- Job: passes a fingertip's press to the power switch of a toy drone. It is also the emergency stop, so it must never jam or fall out.
- Datum: underside of the cover plate, z = 0, on the key's axis.
- Cover plate: 1.1 mm thick, with an oval opening 4.5 x 6.7 mm. It is fitted after the key.
- Floor under it: at z = -1.85, in an oval recess 6.2 x 8.4 mm, with a 2.3 mm round hole on the axis.
- Switch: plunger 1.6 mm across, top at z = -3.3. It clicks and stops after 0.25 mm and pushes back by itself.
- The key should be easy to find by touch, yet not snag.
- Dry use; 30,000 a year.

The switch brings its own return force, so the key needs no spring and no hinge: one loose piece of ABS, trapped under the cover.

Its head is an oval of 4.2 x 6.4 mm, 0.15 mm free all round, and the oval keeps it from turning. It stands 0.5 mm proud of the cover, so half of that remains at full press, and its top edge is rounded by 0.4 mm. A flange, 5.6 x 7.8 mm and 0.9 mm thick, is too big for the opening and holds the key in.

A 2 mm stem goes through the floor and rests on the plunger. At rest the flange lies 0.3 mm under the cover, so the cover never preloads the switch. Below it 0.65 mm is free, more than the 0.25 mm stroke, so the click always comes before the flange could touch.

The part in CadQuery (millimetres):

```python
"""Power key, drawn where it sits in the drone: the brief's datum is at x = -28.6, y = 0, z = 37.5 (KEY_X, 0, SADDLE_TOP), the same way up."""

import math
import cadquery as cq

DRAFT = 0.7
SADDLE_TOP = 37.5
KEY_X, KEY_RX, KEY_RY, KEY_TOP = -28.6, 2.1, 3.2, 39.1
KEY_FLANGE = 0.7
KEY_FLANGE_T = 0.9
KEY_STEM_D = 2.0
KEY_FREE = 0.3
SWITCH_H = 1.9
BOARD_Z = 31.5
BOARD_T = 0.8
BOARD_TOP = BOARD_Z + BOARD_T
KEY_BOTTOM = SADDLE_TOP - KEY_FREE - KEY_FLANGE_T


def boss(x, y, d, wide, narrow, lean=DRAFT):
    """A round boss or core pin, d across at height wide."""
    height = abs(narrow - wide)
    tip = d / 2 - height * math.tan(math.radians(lean))
    return cq.Workplane(
        obj=cq.Solid.makeCone(d / 2, tip, height, cq.Vector(x, y, wide), cq.Vector(0, 0, narrow - wide))
    )


def key_oval(z, grow=0.0):
    return cq.Workplane("XY", origin=(KEY_X, 0, z)).ellipse(KEY_RX + grow, KEY_RY + grow)


key = (
    key_oval(KEY_BOTTOM)
    .extrude(KEY_TOP - KEY_BOTTOM)
    .faces(">Z")
    .edges()
    .fillet(0.4)
    .union(key_oval(KEY_BOTTOM, KEY_FLANGE).extrude(KEY_FLANGE_T))
    .union(boss(KEY_X, 0, KEY_STEM_D, KEY_BOTTOM, BOARD_TOP + SWITCH_H))
)

result = key
```
